- Visible upper arm of a toy robot, posed by hand. Datum: the middle of the shoulder end; x points to the elbow and z along the elbow's axis.
- Shoulder joint: a rectangular head, x within 3, y within 4.6, z from -0.9 to 4.1, to be held without turning. Its stem, 3.6 mm wide and up to 5.2 thick, leaves toward -x and -z, 42 degrees below the x axis. The head enters from -z.
- Elbow at x = 17: the forearm's 8.2 mm disc lies on the plane z = 2 and turns 112 degrees each way. The forearm runs on from the disc 7.2 mm wide, and from 4.4 mm off the elbow's axis it also reaches down to z = -4.3. Its 4 mm split peg points to -z, has barbs that grip 5 mm down, and ends 6.4 mm down. An O-ring, 4 mm bore and 1 mm cord, gives the friction and wants a fifth of squeeze.
- The whole arm weighs about 5 g; children's hands load it more.
- It goes together without tools. 60,000 a year.

The shoulder end becomes a shallow domed cup of 9.4 mm radius with 1.2 mm walls, open toward the stem. Ribs inside hold the head in x. Two hooks 4 mm wide spring over its ends and catch 0.35 mm beneath it, so the joint pushes in by hand. Two windows in the dome let the mould reach the hooks' catching faces and save moving cores.

From the cup a hollow beam runs to an 8.2 mm elbow boss that ends at z = 2, under the forearm's disc. The peg's bore is 4.2 mm. At its mouth a gland 5.6 mm wide and 1.3 deep squeezes the 1 mm cord to 0.8. Five millimetres down, the bore opens to 6.2 mm, where the barbs spread and hold. The boss reaches z = -4.5, just past the end of the peg.

The elbow's 112 degrees set the shape of the beam's end. Above z = 2 the beam ends at x = 11.5, and the pocket inside it at x = 10.4; if it ran on to x = 12.6, its corner would meet the forearm's flank at about 103 degrees. Below z = 2 the beam narrows to a solid neck, 5 mm wide from x = 11.8 to the boss; at its full 6.6 mm it would meet the forearm's lower corner at about 106. The forearm clears both by over 0.2 mm at 112 degrees.

ABS suits the visible surface and the springing hooks, and moulding gives hooks, ribs and gland in one piece.

The part in build123d (millimetres):

```python
"""Upper arm."""

import math
from build123d import *

ARC = "arc"  # marks the middle point of an arc in an outline
DRAFT, LEAST_DRAFT = 1.0, 0.6  # degrees
PLAY = 0.2  # of a running fit between moulded pieces
SHOULDER_PEG = 4
GRIP = 5  # of every split peg; its legs are this long so that they spring past the bore at under 2% strain
CORD, SQUEEZE, GLAND = 1, 0.2, 1.3  # an O-ring round each split peg gives the joint its friction
UPPER_ARM = 17
CUP_R, CUP_RIM, CUP_TOP, CUP_WALL = 9.4, -3.5, 5.8, 1.2
BLOCK_HALF, BLOCK_SIDE, BLOCK_Z, BLOCK_TOP = 3, 4.6, -0.9, 4.1  # head of the shoulder joint inside the cup
BEAM_HALF, NECK_HALF = 3.3, 2.5  # half widths of the beam, and of its neck beside the elbow
ELBOW_D = 8.2
ELBOW_PEG = SHOULDER_PEG
ELBOW_LOW = -4.5
ELBOW_SPLIT = 2
XY, YZ = Plane.XY, Plane.YZ
XZ = Plane((0, 0, 0), (1, 0, 0), (0, -1, 0))  # sketches in x and z; its levels are -y


def filled(edges):
    face = Face(Wire(edges))
    return face if face.normal_at().Z > 0 else -face


def outline(points):
    """A sketch through corners (u, v), rounded corners (u, v, radius) and middles of arcs (u, v, ARC)."""
    spots, path = [Vector(p[0], p[1]) for p in points], []
    for i, point in enumerate(points):
        kind = point[2] if len(point) > 2 else 0
        if kind in (0, ARC):
            path.append((spots[i], kind == ARC))
            continue
        back, on = (spots[i - 1] - spots[i]).normalized(), (spots[(i + 1) % len(spots)] - spots[i]).normalized()
        half = math.radians(back.get_angle(on)) / 2
        reach, rise = kind / math.tan(half), kind / math.sin(half) - kind
        path += [(spots[i] + back * reach, False), (spots[i] + (back + on).normalized() * rise, True), (spots[i] + on * reach, False)]
    edges = []
    for i, (spot, middle) in enumerate(path):
        after, bent = path[(i + 1) % len(path)]
        if middle:
            edges.append(Edge.make_three_point_arc(path[i - 1][0], spot, after))
        elif not bent and (after - spot).length > 1e-6:
            edges.append(Edge.make_line(spot, after))
    return filled(edges)


def disc(d, at=(0, 0)):
    return Face(Wire.make_circle(d / 2, Plane((at[0], at[1], 0))))


def rect(u0, v0, u1, v1, r=0):
    return outline([(u0, v0, r), (u1, v0, r), (u1, v1, r), (u0, v1, r)])


def mirrored(half):
    """The points of a half outline, followed by their images on the other side of v = 0."""
    return half + [(p[0], -p[1], *p[2:]) for p in half[::-1] if p[1]]


def drafted(sketch, start, end, plane=XY, draft=DRAFT):
    """The sketch extruded from one level of the plane to another, narrowing by its draft."""
    way = plane.z_dir * math.copysign(1, end - start)
    solid = Solid.extrude(plane.offset(start) * sketch.faces()[0], way * abs(end - start))
    walls = [f for f in solid.faces() if abs(f.normal_at().dot(way)) < 1e-6]
    return solid.draft(walls, Plane(plane.offset(start).origin, z_dir=way), draft) if draft else solid


def pad(sketch, start, end, plane=XY, draft=DRAFT):
    add(drafted(sketch, start, end, plane, draft))


def pocket(sketch, mouth, floor, plane=XY, draft=DRAFT):
    add(drafted(sketch, mouth, floor, plane, draft), mode=Mode.SUBTRACT)


def pegs(d, places, start, end, plane=XY, draft=LEAST_DRAFT):
    add([drafted(disc(d, at), start, end, plane, draft) for at in places])


def holes(d, places, mouth, floor, plane=XY, draft=0):
    add([drafted(disc(d, at), mouth, floor, plane, draft) for at in places], mode=Mode.SUBTRACT)


def peg_eye(d, at, mouth, way, plane=XY):
    """The bore of a split peg, with the O-ring's gland at its mouth."""
    holes(d + PLAY, [at], mouth, mouth + way * (GRIP + 0.5), plane)
    holes(d + 2 * (CORD - SQUEEZE), [at], mouth, mouth + way * GLAND, plane)


def cup_plan(inset):
    r = CUP_R - inset
    return outline(mirrored([(-r, 0, ARC), (1.5, r - 0.1), (0.7 * r + 0.3, 0.72 * r), (r, 0.36 * r)]))


def cup_dome(inset):
    return Pos(0, 0, CUP_TOP - 40 - inset) * Rot(90, 0, 0) * Solid.make_sphere(40)


def cup_windows():
    return [drafted(rect(-2.1, way * (BLOCK_SIDE - 2.1), 2.1, way * (BLOCK_SIDE + 0.15)), CUP_TOP, BLOCK_Z, draft=LEAST_DRAFT) for way in (-1, 1)]


end, side = UPPER_ARM - ELBOW_D / 2 - 1.4, BLOCK_SIDE + 0.1  # the beam's end and neck clear the forearm at 112 degrees
beam = outline(mirrored([(CUP_R - 1.5, BEAM_HALF + 0.3), (end - 0.5, BEAM_HALF), (end + 0.3, NECK_HALF), (UPPER_ARM, NECK_HALF)]))
height = outline([(0, ELBOW_LOW), (30, ELBOW_LOW), (30, ELBOW_SPLIT), (end, ELBOW_SPLIT), (end - 0.1, 3.4), (CUP_R - 1.5, 4.6), (0, 4.6)])
hook = [(side, 4.5), (side + 1.1, 4.5), (side + 1, BLOCK_Z - 1.8), (side + 0.1, BLOCK_Z - 1.8), (side - 0.45, BLOCK_Z - 0.5), (side - 0.45, BLOCK_Z), (side, BLOCK_Z)]
with BuildPart() as arm:
    add(drafted(cup_plan(0), CUP_RIM, CUP_TOP + 1, draft=4) & cup_dome(0))
    add(drafted(beam, ELBOW_LOW, 5) & drafted(height, -9, 9, XZ, 0))
    pegs(ELBOW_D, [(UPPER_ARM, 0)], ELBOW_LOW, ELBOW_SPLIT)
    add(drafted(cup_plan(CUP_WALL), CUP_RIM, CUP_TOP, draft=4) & cup_dome(CUP_WALL), mode=Mode.SUBTRACT)
    pocket(rect(0, -5, CUP_R - CUP_WALL + 0.05, 5), ELBOW_LOW, CUP_RIM, draft=0)
    pocket(rect(CUP_R, 1.1 - BEAM_HALF, end - 1.1, BEAM_HALF - 1.1), ELBOW_LOW, 2.2)
    heel = (CUP_R - 0.9, 0)  # the beam ends round inside the cup, whose wall crosses it as a rib
    pad(disc(2 * BEAM_HALF, heel) & rect(0, -5, heel[0], 5), 4.5, ELBOW_LOW, draft=LEAST_DRAFT)
    pocket(disc(2 * BEAM_HALF - 2, heel) & rect(0, -5, heel[0] - 0.6, 5), ELBOW_LOW, 2.2, draft=LEAST_DRAFT)
    for way in (-1, 1):  # ribs and hooks that take the shoulder joint's head
        pad(rect(way * (BLOCK_HALF + 0.08), -2.2, way * (BLOCK_HALF + 1.3), 2.2), 5, 2.2, draft=0)
        pad(outline([(way * y, z) for y, z in hook]), -2, 2, YZ, 0)
    add(cup_windows(), mode=Mode.SUBTRACT)
    pad(rect(-BLOCK_HALF - 0.5, -0.5, BLOCK_HALF + 0.5, 0.5), 5, BLOCK_TOP + 0.1, draft=0)
    peg_eye(ELBOW_PEG, (UPPER_ARM, 0), ELBOW_SPLIT, -1)
    holes(ELBOW_D - 2, [(UPPER_ARM, 0)], ELBOW_LOW, ELBOW_SPLIT - GRIP)

result = arm.part
```
